At each end of a demolition robot, two upright steel plates 64 mm apart carry a pair of folding legs, but only the rear plate is bolted to the hull. A leg loads the pair with up to 8 kN m, and the front plate's half must cross to the rear one through webs; this is the upper web. Take the midpoint between the two pivot tubes as datum. The tubes, 56 mm outside, lie at ±150 mm. Below the web, M16 screw heads of 24 mm are centred at ±30 mm, up to 82 mm high, and must stay free. Above it, cylinder eyes of 27 mm radius sit at (±130, 106). Four 8 mm hoses come in through the rear plate at a height of 49 mm and leave upward in the middle. It works outdoors, and 300 are needed a year.

The web has to tie both plates and both tubes together, go over the screws and stay inside the cylinders. A single strip does this: flat in the middle, with a 45° leg down to each tube.

It is 8 mm S355, laser-cut, bent twice on the press brake and welded in. Its 64 mm width fills the room between the plates, so both long edges can be welded. Each leg meets its tube square to the surface.

The flat's top lies 112 mm above the tubes' axes. That leaves 10 mm between its underside and the upper screw heads, and about 30 mm between the sloping legs and the cylinder eyes. The inside bend radius is 18 mm. A 40 mm hole in the middle lets the hoses through, with room for a rubber grommet.

The model, in OpenSCAD:

```openscad
/*
Bracket roof. The leg hoses come up through its hole.

x runs across and y up from the ground, so the midpoint between the pivot tubes lies at (0, 172); z = 0 is midway between the plates.
*/

$fn = 96;

NECK_HOSE_D = 40;
LEG_PIVOT = [150, 172];
BRACKET_IN = 32;
BRACKET_WEB_T = 8;
BRACKET_WEB_BEND = 18;
BRACKET_ROOF = 284;
BRACKET_PITCH = 45;
eps = 0.01;

function polar(radius, angle, centre = [0, 0]) = centre + radius * [cos(angle), sin(angle)];

// A point of a link that stands at centre, turned by angle.
function swung(point, angle, centre = [0, 0]) =
    polar(norm(point), atan2(point.y, point.x) + angle, centre);

function reversed(points) = [for (i = [len(points) - 1 : -1 : 0]) points[i]];
function flipped(points) = [for (p = reversed(points)) [-p.x, p.y]];
function whole(half) = concat(half, flipped(half));

LEG_TUBE_R = 56 / 2;
ROOF_FOOT = swung([LEG_TUBE_R, -BRACKET_WEB_T / 2], 180 - BRACKET_PITCH, LEG_PIVOT);
ROOF_KNEE = polar((BRACKET_ROOF - ROOF_FOOT.y) / sin(BRACKET_PITCH), 180 - BRACKET_PITCH, ROOF_FOOT);
BEND_CENTRE = polar((BRACKET_WEB_BEND + BRACKET_WEB_T) / cos(BRACKET_PITCH / 2),
                    270 - BRACKET_PITCH / 2, ROOF_KNEE);

// One face of the sheet from foot to foot, at a depth below the outer face.
function skin(depth) =
    let (radius = BRACKET_WEB_BEND + BRACKET_WEB_T - depth,
         steps = ceil($fn * BRACKET_PITCH / 360))
    whole(concat(
        [polar(depth, 270 - BRACKET_PITCH, ROOF_FOOT)],
        [for (i = [0 : steps]) polar(radius, 90 - BRACKET_PITCH * (1 - i / steps), BEND_CENTRE)]
    ));

// The section of a bent sheet.
module folded() {
    polygon(concat(skin(0), reversed(skin(BRACKET_WEB_T))));
}

module roof() {
    difference() {
        linear_extrude(height = 2 * BRACKET_IN, center = true)
            folded();
        translate([0, BRACKET_ROOF + eps, 0])
            rotate([90, 0, 0])
                cylinder(d = NECK_HOSE_D, h = BRACKET_WEB_T + 2 * eps);
    }
}

roof();
```
